- Covers and seals a voltage test point on an outdoor cable connector, and earths its electrode while fitted.
- Datum: the end face of the test point's neck, outward positive.
- Neck: 34 mm across, earthed and conductive, with a rib all round at −3 mm (36 mm across, 1 mm radius). It ends in a shoulder at −13 mm.
- Electrode: 16 mm face, flush with the datum.
- Removed and refitted by hotstick, with a hook 12 mm thick. Must come off at 36 to 218 N, greased or dry.
- Air must not hold it off as it goes on.
- Submerged at times. 40,000 a year.
- Room: 50 mm across, 40 mm beyond the datum.

One moulding in conductive EPDM can seal, snap on and earth the electrode.

The bore is 32 mm, so the neck stretches it by 1 mm per side against a 6.25 mm skirt. A groove of 0.75 mm radius catches the rib and seals there. It is small enough to strip off the mould's core. The mouth opens to 36 mm to lead the rib in.

Two flutes of 0.8 mm radius run 6.5 mm up the skirt. They let air out until the rib reaches the groove, and stop short of it so that the seal is unbroken.

In the floor a pip, 7 mm across at its tip, is pressed 1 mm by the electrode, which keeps contact firm.

The hook goes through a 16 mm hole in an 8 mm thick pull tab, ending 35.5 mm beyond the neck. Pull-off is estimated at 100 N greased and 160 N dry, to be tested.

The model, in build123d:

```python
"""Test point cap.

Its origin is the middle of its mouth, 11 mm behind the end face of the neck, and +X points outward.
NECK_END_X, RIB_X and CAP_X are measured from an axis inside the connector, 42 mm behind that face.
"""

from build123d import *

NECK_D = 34
NECK_END_X = 42
RIB_X, RIB_R, GROOVE_R = 39, 1, 0.75  # a rib all round the neck snaps into a groove in the cap and seals there
VENT_R, VENT_L = 0.8, 6.5  # two flutes in the skirt let the air out until the rib reaches its groove
CAP_X, CAP_D, CAP_SKIRT, CAP_L = 31, 44.5, 15, 19.5
PULL_X, PULL_D, PULL_HOLE = 28.5, 36, 16
PULL_T, CAP_DEPTH, PIP_D = 8, 14.5, 7
CAP_SQUEEZE = 1  # of the skirt on the neck, and of the pip on the electrode


def section(*corners, plane=Plane.XZ):
    """A closed outline; a corner's third number is its radius."""
    with BuildSketch(plane) as outline:
        Polygon(*[corner[:2] for corner in corners], align=None)
        for u, v, radius in (corner for corner in corners if len(corner) == 3):
            fillet(outline.vertices().sort_by_distance((u, v, 0))[0], radius)
    return outline.sketch.face()


bore_r, pip_x = NECK_D / 2 - CAP_SQUEEZE, NECK_END_X - CAP_X - CAP_SQUEEZE
with BuildPart() as cap:
    with BuildSketch(Plane.XZ):
        SlotCenterPoint((0, 0), (PULL_X, 0), PULL_D)
        with Locations((PULL_X, 0)):
            Circle(PULL_HOLE / 2, mode=Mode.SUBTRACT)
    extrude(amount=PULL_T / 2, both=True)
    fillet([e for f in cap.faces().filter_by(Axis.Y) for e in f.outer_wire().edges()], 2)
    split(bisect_by=Plane.YZ.offset(CAP_DEPTH + 1))
    # cup; the pip in its floor presses on the electrode and earths it
    revolve(section((pip_x, 0), (pip_x, PIP_D / 2, 0.8), (CAP_DEPTH, PIP_D / 2 + 1, 0.8), (CAP_DEPTH, bore_r, 1), (3, bore_r),
                    (0, NECK_D / 2 + RIB_R), (0, CAP_D / 2, 1.5), (CAP_SKIRT, CAP_D / 2, 2),
                    (CAP_L, PULL_D / 2 + 0.8, 1), (CAP_L, 0)), Axis.X)
    with Locations(Plane.YZ.offset(RIB_X - CAP_X)):
        Torus(bore_r, GROOVE_R, mode=Mode.SUBTRACT)
    with BuildSketch(Plane.YZ), PolarLocations(bore_r, 2):
        Circle(VENT_R)
    extrude(amount=VENT_L, mode=Mode.SUBTRACT)

result = cap.part
```
